The floor of a sealed alarm unit for a motorcycle lock also holds its sounder. Datum: centre of the unit's outline at the underside, x rearward, z up.

- Unit: 49.2 x 21.8 mm, 4 mm corners. An upper box with 1.2 mm walls is glued on at z = 3.
- The circuit board, 46.4 x 19 mm, also rests at z = 3. Solder tails hang 1 mm below it, and 0.7 mm wires run there.
- Sounder: a 20 mm disc, 0.2 mm thick, at x = 9.1, flush with the underside. Its middle 17 mm must vibrate freely.
- A foam gasket presses from below, from x = -18.9 to 24.9. Forward of that lies a bare metal deck at z = 0, which must not be touched.
- One M2.5 screw at x = 28.6 clamps box and base to the deck, which is bare metal at z = 0 there too. Two toes at the box's front sit in pockets in the metal and keep that end from lifting off the foam.
- Spray outside, dry inside. Tools without side movements.
- 100,000 a year.

Glue has to bond this part to a plastic box, and the tool must open straight, so it is an ABS moulding with every recess facing up or down.

It is a shallow tray, 3 mm high. The rim is 1.9 mm wide: the box's wall takes the outer 1.2 mm, and the board rests on the inner 0.5 mm. The floor is 1.5 mm thick, which leaves 1.5 mm under the board for tails and wires.

A 17 mm hole frees the sounder's middle. Round it, a seat 20.2 mm wide and 0.2 mm deep takes the disc's rim in glue, flush with the underside, so the gasket seals on one level.

The front is cut back by 0.4 mm where there is no gasket. Ahead of the screw, the unit then rests on foam, which holds the box's toes up in their pockets, and it can tip slightly without meeting the deck. A 7 mm ear with a 2.9 mm hole carries the screw at the full 3 mm thickness.

The part in FreeCAD (millimetres):

```python
"""Module base. The origin lies 37.9 mm ahead of the brief's datum, at the same height; the axes point the same way."""

import math

import FreeCAD as App
import Part
from FreeCAD import Vector

WIDTH = 28
GASKET_X = 47
GASKET_L = 56
CHAMBER_X = 47
CHAMBER_D = 17
EAR_X = 66.5
EAR_D = 7
SCREW_HOLE_D = 2.9
CASE_X = 37.9
CASE_L = 49.2
CASE_W = 21.8
CASE_R = 4
BASE_H = 3
BASE_RELIEF = 0.4
PIEZO_D = 20
PIEZO_T = 0.2


def core(inset, mouth, floor, draft, radius=0.6):
    """A drafted pocket from the height of its mouth to that of its floor, with the floor's edge rounded."""
    narrowing = (mouth - floor) * math.tan(math.radians(draft))
    pocket = Part.makeLoft(
        [case_plan(inset + narrowing, floor), case_plan(inset, mouth)], True, True
    )
    floor_edges = [
        e for e in pocket.Edges if all(abs(v.Z - floor) < 1e-5 for v in e.Vertexes)
    ]
    return pocket.makeFillet(radius, floor_edges)


def case_plan(inset=0, z=0):
    r = CASE_R - inset
    dx = CASE_L / 2 - CASE_R
    dy = CASE_W / 2 - CASE_R
    x0, x1 = CASE_X - dx, CASE_X + dx
    up = Vector(0, 0, 1)
    return Part.Wire([
        Part.makeCircle(r, Vector(x1, dy, z), up, 0, 90),
        Part.makeLine(Vector(x1, dy + r, z), Vector(x0, dy + r, z)),
        Part.makeCircle(r, Vector(x0, dy, z), up, 90, 180),
        Part.makeLine(Vector(x0 - r, dy, z), Vector(x0 - r, -dy, z)),
        Part.makeCircle(r, Vector(x0, -dy, z), up, 180, 270),
        Part.makeLine(Vector(x0, -dy - r, z), Vector(x1, -dy - r, z)),
        Part.makeCircle(r, Vector(x1, -dy, z), up, 270, 360),
        Part.makeLine(Vector(x1 + r, -dy, z), Vector(x1 + r, dy, z)),
    ])


def ear():
    length = EAR_X - CASE_X - CASE_L / 2 + 0.5
    return (
        Part.makeCylinder(EAR_D / 2, BASE_H, Vector(EAR_X, 0, 0))
        .fuse(Part.makeBox(length, EAR_D, BASE_H, Vector(EAR_X - length, -EAR_D / 2, 0)))
        .cut(Part.makeCylinder(SCREW_HOLE_D / 2, BASE_H, Vector(EAR_X, 0, 0)))
    )


# the board lies on its rim, and the piezo is glued into its underside
base = (
    Part.Face(case_plan())
    .extrude(Vector(0, 0, BASE_H))
    .fuse(ear())
    .removeSplitter()
    .cut(core(1.9, BASE_H, BASE_H / 2, 3, 0.4))
)

chamber = Vector(CHAMBER_X, 0, 0)
base = base.cut(Part.makeCylinder(CHAMBER_D / 2, BASE_H, chamber))
base = base.cut(Part.makeCylinder(PIEZO_D / 2 + 0.1, PIEZO_T, chamber))

# its front clears the deck, so the gasket holds the box's toes up in their pockets
base = base.cut(
    Part.makeBox(
        CASE_L, WIDTH, BASE_RELIEF, Vector(GASKET_X - GASKET_L / 2 - CASE_L, -WIDTH / 2, 0)
    )
)

result = base.removeSplitter()
Part.show(result)
```
